Each shoulder of the robot is crowned by a half-round arch, made of two of these. The wall below offers two 7.5 mm sockets facing up, 40 mm apart, each with an 8.2 mm mouth 0.9 mm deep and at least 5 mm of depth. Take the point midway between the mouths as datum. One of the four also holds the stay that keeps the head at its angle: a 7.7 mm slit pin runs crosswise through it, 20 mm from the datum and 15 degrees above the line of the mouths, and reaches 8.3 mm into it; the first 0.9 mm of that is an 8.1 mm collar, and the rest grips. The head weighs 30 g, so forces stay under 1 N. A child should be able to plug any part that has a peg for a socket like the wall's into the outside of each piece, halfway along. They push it in and pull it off by hand, many times. Yearly need: 120,000.

Two sockets 40 mm apart set a 20 mm mean radius. I split the arch at the crown, so one quarter ring serves front and back, left and right. Its section is 9.8 mm, which gives the stay's pin its full grip.

A single peg holds each piece. Its two ribs are 0.18 mm tight, and a 3.6 mm slot forks it into two sprung prongs. The fork comes straight from the mould halves, while a bored peg on this slanting foot would need one more slide.

The stay's hole sits 15 degrees up from the foot. A radial hole at mid-arc takes whatever the child adds. Beyond it the plain end would be a thick lump, so a pocket cores it from the inner side and leaves 1.6 mm of outer skin. Injection moulded in ABS, parted at mid-thickness, with one slide for the radial hole and one for the pocket. A small flat at the crown takes the gate.

The part in CadQuery (millimetres):

```python
"""Bent rod. A quarter of a ring, astride the x axis; two of them, end to end, make an arch.
The origin is the arch's centre, 0.1 above the brief's datum. The foot is at -45 degrees, and the line of the mouths runs that way."""

from math import cos, radians, sin, sqrt, tan
import cadquery as cq

PITCH = 10
GAP = 0.2  # between neighbours on the grid
THICK = PITCH - GAP
HALF = THICK / 2
WALL = 1.3
HOLE, MOUTH, MOUTH_DEPTH = 7.5, 8.2, 0.9
GRIP = 0.18
PEG_LENGTH = 5
COLLAR = 8
PEG_ROOT, PEG_TIP, PEG_RIB, PEG_FORK = 7.45, 7.15, 1.6, 3.6
LAND = 1.5  # the length of a rib's crest
DRAFT = 0.6
BORE_DRAFT = 0.8
MOUTH_DRAFT = 2
LEAD_IN = 0.4
TUBE, SADDLE_DEPTH = 9.6, 2.4  # a cross hole's tube, and the pocket that it shows in
FRAME_HOLES = 5
FRAME_SPAN = (FRAME_HOLES - 1) * PITCH
ARCH_RADIUS, ARCH_SIDE_HOLE, ARCH_HALF_ANGLE = FRAME_SPAN / 2, 15, 45
ARCH_TIP = 17  # a flat for the gate on the bent rod's top edge
ARCH_POCKET = (6.3, 15.5)  # cores the bent rod's plain end from the ring's inner side


def polar(radius, angle):
    return radius * cos(radians(angle)), radius * sin(radians(angle))


def turned(*profile):
    """Revolves a profile of (radius, height) about the z axis."""
    return cq.Workplane("XZ").polyline(profile).close().revolve(360, (0, 0), (0, 1))


def slope(length, angle=DRAFT):
    return length * tan(radians(angle))


def hole_radius(depth):
    """A kit hole's radius at a depth below its face."""
    return HOLE / 2 - slope(depth - MOUTH_DEPTH, BORE_DRAFT)


def kit_hole(depth):
    """A kit hole with its stepped mouth, down from the origin."""
    seat = MOUTH / 2 - slope(MOUTH_DEPTH, MOUTH_DRAFT)
    return turned((0, 1), (MOUTH / 2 + slope(1, MOUTH_DRAFT), 1), (seat, -MOUTH_DEPTH), (HOLE / 2, -MOUTH_DEPTH), (hole_radius(depth), -depth), (0, -depth))


def peg():
    """A kit peg, solid. Its collar bottoms in the other piece's mouth; it touches the hole with two ribs only, along x."""
    seat, shoulder = GAP + MOUTH_DEPTH, PEG_LENGTH - 2 * LEAD_IN
    crest = [(hole_radius(z - GAP) + GRIP / 2, z) for z in (shoulder - LAND, shoulder)]
    ribs = turned((0, seat), (HOLE / 2, seat), *crest, (PEG_TIP / 2 - LEAD_IN, PEG_LENGTH), (0, PEG_LENGTH))
    ribs = ribs.intersect(cq.Workplane("XY").rect(COLLAR, PEG_RIB).extrude(PEG_LENGTH))
    core = turned(
        (0, -0.3),
        (COLLAR / 2, -0.3),
        (COLLAR / 2, seat),
        (PEG_ROOT / 2, seat),
        (PEG_TIP / 2, PEG_LENGTH - LEAD_IN),
        (PEG_TIP / 2 - 0.3, PEG_LENGTH),
        (0, PEG_LENGTH),
    )
    return ribs.union(core)


def saddle(length, x):
    """The pocket over a cross hole that runs along x: it lays that hole's tube bare."""
    pocket = cq.Workplane("YX", origin=(x, 0, HALF)).rect(length, THICK - 2 * WALL).extrude(SADDLE_DEPTH, taper=1)
    return pocket.cut(cq.Workplane("YZ", origin=(x, 0, 0)).circle(TUBE / 2).extrude(HALF, both=True))


def at_foot(tool):
    """Swings a tool from the x axis to the foot."""
    return tool.rotate((0, 0, 0), (0, 0, 1), -ARCH_HALF_ANGLE)


inner, outer, lean, tip = ARCH_RADIUS - HALF, ARCH_RADIUS + HALF, slope(HALF), GAP / sqrt(2)

# the upper half, then its mirror image
quarter = (
    cq.Workplane("XY")
    .polyline([(tip, 0), (2 * outer + tip, -2 * outer), (2 * outer + tip, 2 * outer)])
    .close()
    .extrude(THICK, taper=DRAFT)
)
flat = cq.Workplane("XY", origin=(0, ARCH_TIP - outer, 0)).rect(4 * outer, 2 * outer).extrude(THICK, taper=DRAFT)
side_hole = polar(ARCH_RADIUS, ARCH_SIDE_HOLE - ARCH_HALF_ANGLE)
piece = (
    turned((inner, 0), (outer, 0), (outer - lean, HALF), (inner + lean, HALF))
    .intersect(quarter)
    .intersect(flat)
    .cut(kit_hole(HALF + 1).translate((*side_hole, HALF)))
    .cut(saddle(7, ARCH_RADIUS - 0.2))
)
piece = piece.mirror("XY", union=True)

piece = piece.cut(kit_hole(THICK + 1).rotate((0, 0, 0), (0, 1, 0), 90).translate((outer, 0, 0)))

pocket = (
    cq.Workplane("YZ", origin=(inner / 2, sum(ARCH_POCKET) / 2, 0))
    .placeSketch(cq.Sketch().rect(ARCH_POCKET[1] - ARCH_POCKET[0], THICK - 2 * WALL).vertices().fillet(0.5))
    .extrude(outer - inner / 2, taper=1)
    .intersect(cq.Workplane("XY").circle(outer - 1.6).extrude(HALF, both=True))
)
piece = piece.cut(pocket)

piece = piece.union(at_foot(peg().rotate((0, 0, 0), (1, 0, 0), 90).translate((ARCH_RADIUS, GAP / 2, 0))))

# forks the peg into two sprung prongs
fork = at_foot(
    cq.Workplane("XY", origin=(ARCH_RADIUS, -PEG_LENGTH, -HALF))
    .placeSketch(cq.Sketch().rect(PEG_FORK, 2 * PEG_LENGTH - GAP).vertices().fillet(0.8))
    .extrude(HALF, taper=1)
)
piece = piece.cut(fork).cut(fork.mirror("XY"))

result = piece
```
